This cover shields the front of a robot's forearm reducer from chips and coolant, and leads the shape from the elbow's face down to the turning forearm. That face is round above, 157 mm across; below, its two corners stand some 20 mm out past that circle. Distances run forward from that face. The reducer's fixed flange is 146 mm across and 10 mm thick; eight M5 cap heads stand 5 mm on it, on a 136 mm circle, and a 126 mm nose follows to about 25 mm. From 25 to 52 mm a hub of 112 mm turns by ±190°. The flange has three dimples for M4 screw tips in its rim, 5 mm from the face and 120° apart, one of them on top. The cover goes on over the forearm's 96 mm tube and the hub before the wrist, which is wider, is mounted. It carries no load, and should show where the forearm's zero is: there a drilled mark on the hub, at 55 mm, stands on top. Build rate: 300 a year.

Since it slides on over the hub, the cover can be one closed ring. It is turned from 6061 tube, 50 mm long, and painted outside only: the first step inside has just 0.06 mm to spare all round, which a coat of paint would fill.

Outside it starts at 157 mm, flush with the round upper part of the elbow's face, and tapers to 120 mm. The face's two lower corners stay bare beside it. Inside there are three steps. The first, 146.1 mm, centres on the reducer's flange and goes on to 16 mm, so the screw heads, which end at 15 mm, are covered. The second is 128 mm and clears the nose by 1 mm all round. The last is 113 mm, which leaves 0.5 mm round the turning hub: narrow enough to keep chips out, and wide enough for the cover to pass over the hub. Coolant can still seep in there, so the reducer needs a seal of its own at its output.

Three M4 set screws, tapped through the 5.4 mm rim, stand in the flange's dimples and hold the cover both ways. No head shows, and the screws come out from outside. A drilled mark at the small end, in line with one of the screws, meets the hub's mark at the zero. The dimples would also take the cover a third of a turn round, with the mark 120° wrong, so it must go on with its mark on top.

The model, in FreeCAD:

```python
"""Cone. Its axis is x, which runs forward, and z is up; the elbow's face lies at x = 100."""

import math
import FreeCAD as App
import Part
from FreeCAD import Vector

LEAD_IN = 0.5  # at the mouth of every seat and on turned edges
EASY = 0.12
MARK = (2, 1)  # a drilled zero mark, across and deep: each joint has a pair, which line up at its zero
JIG_POINT = 118

J4_FACE = 128  # level of the output face
J4_FLANGE_D = 146
J4_NOSE_D = 126
ELBOW_FRONT = 100
CONE_D, CONE_KNEE, CONE_END, CONE_TIP_D = 157, 117, 150, 120
CONE_SCREW_X = ELBOW_FRONT + 5
CONE_SCREW_TURNS = (0, 120, 240)
CONE_SCREW_D, CONE_TAP_DEPTH = 4, 6
HUB_D = 112


def turned(profile):
    """Revolves a profile of (radius, level) about the x axis."""
    points = [Vector(level, radius, 0) for radius, level in profile]
    face = Part.Face(Part.makePolygon(points + points[:1]))
    return face.revolve(Vector(0, 0, 0), Vector(1, 0, 0), 360)


def zero_mark(x, z):
    """The drill for a zero mark, from above the face at z."""
    across, deep = MARK
    r, above = across / 2, 1
    bottom = Vector(x, 0, z - deep)
    tip = Part.makeCone(r, 0, r / math.tan(math.radians(JIG_POINT / 2)), bottom, Vector(0, 0, -1))
    return Part.makeCylinder(r, deep + above, bottom).fuse(tip)


outer_r = CONE_D / 2
flange_r = (J4_FLANGE_D + EASY) / 2
nose_r = (J4_NOSE_D + 2) / 2
hub_r = (HUB_D + 1) / 2
flange_floor = CONE_KNEE - 1
nose_floor = J4_FACE - 2

CONE_PROFILE = [
    (outer_r - LEAD_IN, ELBOW_FRONT),
    (outer_r, ELBOW_FRONT + LEAD_IN),
    (outer_r, CONE_KNEE - 4),
    (outer_r - 1.5, CONE_KNEE + 3),
    (CONE_TIP_D / 2, CONE_END),
    (hub_r + LEAD_IN, CONE_END),
    (hub_r, CONE_END - LEAD_IN),
    (hub_r, nose_floor + LEAD_IN),
    (hub_r + LEAD_IN, nose_floor),
    (nose_r, nose_floor),
    (nose_r, flange_floor + LEAD_IN),
    (nose_r + LEAD_IN, flange_floor),
    (flange_r, flange_floor),
    (flange_r, ELBOW_FRONT + LEAD_IN),
    (flange_r + LEAD_IN, ELBOW_FRONT),
]

cone = turned(CONE_PROFILE)

tap = Part.makeCylinder(CONE_SCREW_D / 2, CONE_TAP_DEPTH + 1, Vector(CONE_SCREW_X, 0, outer_r - CONE_TAP_DEPTH))
for turn in CONE_SCREW_TURNS:
    cone = cone.cut(tap.rotated(Vector(0, 0, 0), Vector(1, 0, 0), turn))

cone = cone.cut(zero_mark(CONE_END - 4, CONE_TIP_D / 2 + 2))

result = cone
Part.show(result)
```
